A pinion drives a robot carriage along an overhead rack in a kitchen. It needs a cover that keeps fingers out of the mesh and grease in.

Datum: the pinion's axis, and the face of the plate that it comes through.

- The pinion has a 36 mm pitch circle, module 1.5, and ends 29 mm from the plate.
- The rack runs below it, from 15 to 30 mm off the plate. Its tooth tips are 16.5 mm under the axis.
- The plate has two M3 threads 38 mm from the axis, at 45° to either side of straight up.
- Four M5 screw heads stand round the pinion on a 52 mm circle. They are 8.5 mm across and rise 5 mm off the plate.
- A fixed tray edge passes 37 mm in front of the plate, and another part stands 45 mm to one side of the axis.
- A drip trough runs along the rail below the rack, from 5 to 39 mm off the plate.
- No load but a push by hand. Warm, greasy air.
- 100 a year.

The guard is a round cup with a window for the rack. At 100 a year a mould would not pay, and printed PA12 gives cup, lugs and window in one piece that stands grease and a push.

The cup is 66 mm across with 2 mm walls. That leaves 62 mm inside, for screw heads that measure 60.5 mm over all. Inside it is 30.5 mm deep, 1.5 mm more than the pinion needs. Its front ends 32.5 mm from the plate, 4.5 mm short of the tray edge.

Below, the wall is cut away only where the rack passes: from 12 mm off the plate outward, and up to 13.5 mm under the axis. That leaves 3 mm to the rack's side and to its tooth tips, too little for a finger. Next to the plate the cup stays closed all round. The teeth run in front of that ring, from 15 to 29 mm off the plate. The wall above stops the grease that they throw, but does not hold it for good: warm grease runs down to the cut edges and drips into the trough.

Two lugs, 3 mm thick, reach the M3 threads in the upper half, clear of the rack.

The model, in CadQuery:

```python
"""Pinion guard. Keeps fingers out of the mesh, and its grease in. z = 0 on the back plate, with y up; the rack passes under its front."""

import math
import cadquery as cq

BLOCK_HEIGHT = 30
RACK_SIDE = 15
RACK_MODULE = 1.5
PINION_TEETH = 24
RAIL_PINION_D = RACK_MODULE * PINION_TEETH
DRIVE_WEB = 6
SERVO_REACH = 35
SHROUD_D, SHROUD_WALL, SHROUD_GAP, SHROUD_FRONT, SHROUD_LUG, SHROUD_CIRCLE = 66, 2, 3, 1.5, 3, 76  # over the pinion
CLEAR = {2.5: 2.9, 3: 3.4, 4: 4.5, 5: 5.5, 6: 6.6, 8: 9, 10: 11}


def two_rounds(x0, r0, x1, r1, on):
    """The outline round two circles on X."""
    lean = (r0 - r1) / (x1 - x0)
    rise = math.sqrt(1 - lean**2)
    return (
        on.moveTo(x0 + r0 * lean, r0 * rise)
        .lineTo(x1 + r1 * lean, r1 * rise)
        .threePointArc((x1 + r1, 0), (x1 + r1 * lean, -r1 * rise))
        .lineTo(x0 + r0 * lean, -r0 * rise)
        .threePointArc((x0 - r0, 0), (x0 + r0 * lean, r0 * rise))
        .close()
    )


depth = SERVO_REACH - DRIVE_WEB + SHROUD_FRONT
part = cq.Workplane("XY").circle(SHROUD_D / 2).extrude(depth + SHROUD_WALL).faces(">Z").edges().chamfer(1)

for angle in (45, 135):
    on = cq.Workplane("XY").transformed(rotate=(0, 0, angle))
    part = part.union(two_rounds(0, 12, SHROUD_CIRCLE / 2, 5, on).extrude(SHROUD_LUG))

bore = cq.Workplane("XY").circle(SHROUD_D / 2 - SHROUD_WALL).extrude(depth)
shroud_holes = (
    cq.Workplane("XY")
    .polarArray(SHROUD_CIRCLE / 2, 45, 90, 2)
    .circle(CLEAR[3] / 2)
    .extrude(SHROUD_LUG)
)
part = part.cut(bore).cut(shroud_holes)

rack_top = RACK_MODULE - RAIL_PINION_D / 2 + SHROUD_GAP
rack_way = (
    cq.Workplane("XY", origin=(0, -SHROUD_D, BLOCK_HEIGHT - RACK_SIDE - SHROUD_GAP))
    .box(2 * SHROUD_D, rack_top + SHROUD_D, SHROUD_D, centered=(True, False, False))
)

result = part.cut(rack_way)
```
